The tool head of a robot tilts on this piece, which is both the last gear of the tilt drive and the head's pivot on that side, under 1,260 N m rated and 2,500 N m at peak. Measured outward from the head's mounting face, which lies in a recess 100 mm across and 4 mm deep with 21 mm of iron behind it, an oil seal for a 100 mm shaft sits at 10 to 20 mm, a 100 x 140 x 20 mm ball bearing at 21 to 41 mm, and the driving pinion (module 3, 15 teeth, profile shift +0.4) at 43 to 85 mm, with a centre distance of 132 mm. Another gear turns from 87 mm on, the gear room has a radius of 117 mm round the axis, and 400 are needed yearly.

Making gear and pivot in one piece saves a joint that would have to carry the full torque. The geometry gives 73 teeth, shifted by -0.4 and 40 mm wide, for 11.5 kN at the pitch circle under rated load. The tip radius of 111 mm fits the room.

One 100 mm journal centres in the head's recess and carries both seal and bearing. A 114 mm collar stops the bearing.

Ten M10 screws on a 78 mm circle hold it to the head. At 45 kN each and friction of 0.12 they transmit 2,100 N m, short of the peak, so two hardened 12 mm dowels share the load. The screw heads lie in a 22 mm deep recess inside the gear rim, clear of the next wheel.

It is 16MnCr5, turned, hobbed, case-hardened and ground.

The model, in FreeCAD:

```python
"""Bend wheel. z runs outward along the tilt axis from the middle of the head, whose mounting face lies on z = 82."""

import math
import FreeCAD as App
import Part
from FreeCAD import Vector

ORIGIN, Z = Vector(0, 0, 0), Vector(0, 0, 1)
LARGE_JOURNAL = 0.04  # over the bore of a bearing
CLEAR = {3: 3.4, 4: 4.5, 5: 5.5, 6: 6.6, 8: 9, 10: 11, 12: 13.5, 16: 17.5, 24: 28}
DRILL_POINT = 0.3  # of the diameter, at 118 degrees


def polar(radius, angle):
    return Vector(radius * math.cos(math.radians(angle)), radius * math.sin(math.radians(angle)), 0)


def broken(profile):
    """A turned profile of (r, z) with the chamfers that its corners ask for as a third number."""
    points = []
    for before, corner, after in zip(profile[-1:] + profile, profile, profile[1:] + profile[:1]):
        here = Vector(corner[0], corner[1], 0)
        if len(corner) > 2:
            for p in (before, after):
                along = Vector(p[0], p[1], 0) - here
                points.append(here + along * (corner[2] / along.Length))
        else:
            points.append(here)
    return [(p.x, p.y) for p in points]


def turn(profile):
    # The seam lies on -x, in a tooth gap
    points = [Vector(-r, 0, z) for r, z in broken(profile)]
    return Part.Face(Part.makePolygon(points + points[:1])).revolve(ORIGIN, Z, 360)


PRESSURE_ANGLE = 20
BACKLASH = 0.03
MODULE, TEETH, SHIFT, Z0, Z1 = 3, 73, -0.4, 126, 166
TIP_R = MODULE * (TEETH / 2 + 1 + SHIFT)


def tooth_gaps():
    """Involute gaps in the blank; a tooth lies on +x."""
    alpha, pitch_r = math.radians(PRESSURE_ANGLE), MODULE * TEETH / 2
    base, root = pitch_r * math.cos(alpha), TIP_R - 2.25 * MODULE

    def involute(a):
        return math.tan(a) - a

    tooth = (MODULE * (math.pi / 2 + 2 * SHIFT * math.tan(alpha)) - BACKLASH) / (2 * pitch_r) + involute(alpha)

    def gap(r):
        return 180 / TEETH - math.degrees(tooth - involute(math.acos(min(base / r, 1))))

    radii = [root + (TIP_R + 0.2 - root) * (k / 4) ** 1.5 for k in (0, 2, 4)]
    left, right = [[polar(r, way * gap(r)) for r in radii] for way in (1, -1)]
    crest = Vector(TIP_R + 1, 0, 0)
    face = Part.Face(Part.Wire([
        Part.Arc(*left).toShape(),
        Part.makeLine(left[-1], crest),
        Part.makeLine(crest, right[-1]),
        Part.Arc(*right[::-1]).toShape(),
        Part.makeLine(right[0], left[0]),
    ]))
    face.translate(Z * Z0)
    cutter = face.extrude(Z * (Z1 - Z0))
    return [cutter.rotated(ORIGIN, Z, (k + 0.5) * 360 / TEETH) for k in range(TEETH)]


BEND_JOURNAL = 100 + LARGE_JOURNAL
BEND_BOSS_Y = 123
TILT_SIDE = 86
TILT_RECESS = 4
BEND_PCD = 78
WHEEL_HOLES = [polar(BEND_PCD / 2, 30 * k) for k in range(12)]
WHEEL_DOWEL, WHEEL_DOWEL_IN = 12, 15  # ten screws and two hardened dowels carry the torque of the tilt drive
WHEEL_DOWEL_BORE = WHEEL_DOWEL + 0.03  # in the wheel, ground so that it just slides over the m6 dowels
WHEEL_DOWEL_DRILL = 11.8
WHEEL_SCREWS, WHEEL_DOWELS = WHEEL_HOLES[1:6] + WHEEL_HOLES[7:], WHEEL_HOLES[::6]
HUB_END = TILT_SIDE - TILT_RECESS
BEND_WEB = 144

wheel = turn([
    (0, HUB_END), (BEND_JOURNAL / 2, HUB_END, 1), (BEND_JOURNAL / 2, BEND_BOSS_Y), (57, BEND_BOSS_Y), (57, Z0), (TIP_R, Z0),
    (TIP_R, Z1), (92, Z1, 1), (92, BEND_WEB, 3), (0, BEND_WEB),
])

holes = [Part.makeCylinder(CLEAR[10] / 2, BEND_WEB - HUB_END + 2, p + Z * (HUB_END - 1)) for p in WHEEL_SCREWS]
for p in WHEEL_DOWELS:
    holes.append(Part.makeCylinder(WHEEL_DOWEL_BORE / 2, WHEEL_DOWEL_IN + 1, p + Z * (HUB_END - 1)))
    holes.append(Part.makeCone(WHEEL_DOWEL_DRILL / 2, 0, WHEEL_DOWEL_DRILL * DRILL_POINT, p + Z * (HUB_END + WHEEL_DOWEL_IN)))
wheel = wheel.cut(holes)

result = wheel.cut(tooth_gaps())
Part.show(result)
```
